Between a robot's wrist bowl, the hand's servo motor above and its reducer below sits this part, which must line up all three and close the gear room. Taking the bowl's machined underside as datum, the bowl has a Ø192 mm bore 21 mm deep and sixteen M6 threads on a 210 mm circle, where a Ø8 mm dowel also stands out 10 mm, midway between two threads; the reducer's case meets this part 13 mm below, with a Ø152 mm pilot and sixteen M8 screws on 175 mm; the motor's face is 59 mm above, with a Ø110 mm pilot, four M8 screws on 145 mm and a Ø35 mm pinion hub that needs a 35 × 52 × 7 mm seal. It passes on 930 N·m at peak, grease must be filled from above, a gauge with two Ø6 mm pins must find the hand's zero between the tool flange and this part's rim, weight counts at the arm's end, and 200 are needed a year.

The three circles share one axis, so I turn the part from a billet of 6061-T6, which keeps the arm's end light. The pilot bores for motor and reducer keep the pinion central among the planets.

A Ø226 × 13 mm flange lies between bowl and reducer. Sixteen M6 screws at about 14 kN and 0.15 friction hold 16 × 14 × 0.15 × 0.105 = 3.5 kN·m, well over 930 N·m.

Above it a Ø191.8 mm spigot leads into the bowl. It stays that wide for 19 mm because the reducer's M8 threads run up inside it. Then the outside drops to Ø176 mm, which leaves a 12 mm wall round the Ø152 mm gear room.

The roof carries the seal's seat and the motor's pilot. The motor's threads are blind, so no grease creeps up them. Two M8 ports beside the motor lead down to the gears, one for filling and one for air.

CAD program (CadQuery, mm):

```python
"""Wrist adapter. Z points up along its axis and counts from the height of the wrist's pivot: the bowl's underside lies at z = -153."""

import math
import cadquery as cq

DRILL_POINT, HSS_POINT = 140, 118  # carbide drills on the machines, twist drills in the jigs
LEAD_IN = 0.8  # chamfer of bores, spigots and shaft ends
WIDE_SLIP = 0.2  # spigots that only lead a piece in
PITCH = {8: 1.25}
CLEAR = {6: 6.6}
MOTOR_RECESS = 5
MOTOR_PILOT, MOTOR_CIRCLE = 110, 145
REDUCER_CIRCLE = 175
REDUCER_SCREWS = 16
WRIST_SEAL = (35, 52, 7)

BOWL_UNDER = -153
J4_OUTPUT, J4_MOTOR = -214, -94
ADAPTER_UNDER = J4_OUTPUT + 48


def near(z):
    return cq.Workplane("XY", origin=(0, 0, z))


def far(z):
    return cq.Workplane(cq.Plane(origin=(0, 0, z), xDir=(-1, 0, 0), normal=(0, 0, -1)))


def drilled(spots, d, depth, tap=False, point=DRILL_POINT):
    """The room of drilled or tapped holes at the spots of a face."""
    r = d / 2
    core = round(d - PITCH[d] + 0.01, 1) / 2 if tap else r
    deep = depth + (3 * PITCH[d] if tap else 0.5)  # the drill goes past a thread
    step = [(r, -depth), (core, -depth)] if tap else []
    tip = [(core, -deep), (0, -deep - core / math.tan(math.radians(point / 2)))]
    room = (
        cq.Workplane("XZ")
        .polyline([(0, 1), (r, 1), *step, *tip])
        .close()
        .revolve(360, (0, 0, 0), (0, 1, 0))
        .val()
    )
    return spots.eachpoint(lambda place: room.moved(place), useLocalCoordinates=True)


c = LEAD_IN
flange, spigot, neck = 226 / 2, (192 - WIDE_SLIP) / 2, 176 / 2
gear_room, throat = 152 / 2, (WRIST_SEAL[0] + 5) / 2
seal, pilot = WRIST_SEAL[1] / 2, MOTOR_PILOT / 2
recess = J4_MOTOR - MOTOR_RECESS

outside = [
    (flange - c, ADAPTER_UNDER), (flange, ADAPTER_UNDER + c),
    (flange, BOWL_UNDER - c), (flange - c, BOWL_UNDER),
    (spigot, BOWL_UNDER), (spigot, -134 - c), (spigot - c, -134),
    (neck, -134), (neck, J4_MOTOR - c), (neck - c, J4_MOTOR),
]
inside = [
    (gear_room + c, ADAPTER_UNDER), (gear_room, ADAPTER_UNDER + c), (gear_room, -124),
    (throat + c, -124), (throat, -124 + c), (throat, -108 - c), (throat + c, -108),
    (seal, -108), (seal, recess - c), (seal + c, recess),
    (pilot, recess), (pilot, J4_MOTOR - c), (pilot + c, J4_MOTOR),
]

adapter = (
    cq.Workplane("XZ")
    .polyline(outside + inside[::-1])
    .close()
    .revolve(360, (0, 0, 0), (0, 1, 0))
)

# screws and dowel to the bowl
flange_depth = BOWL_UNDER - ADAPTER_UNDER
adapter = adapter.cut(drilled(far(ADAPTER_UNDER).polarArray(210 / 2, 11.25, 360, 16), CLEAR[6], flange_depth))
adapter = adapter.cut(drilled(far(ADAPTER_UNDER).pushPoints([(-105, 0)]), 8, flange_depth + 1))

# taps for the reducer and the motor
reducer_spots = far(ADAPTER_UNDER).polarArray(REDUCER_CIRCLE / 2, 180 / REDUCER_SCREWS, 360, REDUCER_SCREWS)
adapter = adapter.cut(drilled(reducer_spots, 8, 20, tap=True))
adapter = adapter.cut(drilled(near(J4_MOTOR).polarArray(MOTOR_CIRCLE / 2, 45, 360, 4), 8, 16, tap=True))

# ports, and their ways to the gear room
port_spots = near(J4_MOTOR).pushPoints([(148 / 2, 0), (-148 / 2, 0)])
adapter = adapter.cut(drilled(port_spots, 8, 12, tap=True))
adapter = adapter.cut(drilled(port_spots, 6, 32))

# reamed; at J4 = 0 a gauge with two pins enters this hole and the flange's
rim = cq.Workplane(cq.Plane(origin=(0, flange, ADAPTER_UNDER + 6.5), xDir=(0, 0, 1), normal=(0, 1, 0)))
adapter = adapter.cut(drilled(rim.pushPoints([(0, 0)]), 6, 8, point=HSS_POINT))

result = adapter
```
